- Blanks off a vacuum pump's backing port for shipping and storage. The user takes it off at installation and may keep it for later.
- Flange: 110 outside, 50 bore, four 9 mm holes on a 90 circle, for M8 bolts and nuts.
- Seal: an O-ring, 60 inside and 3.55 thick, in a groove 2.7 deep in the flange. The cover supplies the flat face.
- The pump may be stored evacuated, so the cover carries full air pressure.
- It must not rust onto the seal or shed dirt into the port.
- 400 a year.

The O-ring is in the flange, so the cover can be a flat disc with no machined seal. It is laser cut from 2 mm stainless 304 sheet, whose rolled surface seals and needs no paint. It is 110 across, like the flange, with four 9 mm holes on 90.

Thickness is the one real choice. Under vacuum the disc is loaded inside a radius of about 32. Taken as freely supported there, the stress is 1.24 × 0.1 × 32² / 2² = 32 MPa and the centre sinks about 0.05 mm. Both are small for this steel.

A turned cover with a spigot would centre itself, but the four bolts already do that.

CAD program (CadQuery, mm):

```python
"""Foreline cover."""

import cadquery as cq

SHEET_T = 2
RISER_D = 57
RISER_BORE = 50
FORE = dict(d=110, t=12, bore=RISER_BORE, pipe=RISER_D, circle=90, holes=4, hole=9, ring=60, cord=3.55, wide=4.8, deep=2.7)
d = FORE["d"]
circle = FORE["circle"]
count = FORE["holes"]
hole = FORE["hole"]
thickness = SHEET_T

result = (
    cq.Workplane("XY")
    .circle(d / 2)
    .extrude(thickness)
    .faces(">Z")
    .workplane(origin=(0, 0, thickness))
    .polarArray(circle / 2, 180 / count, 360, count)
    .hole(hole)
)
```
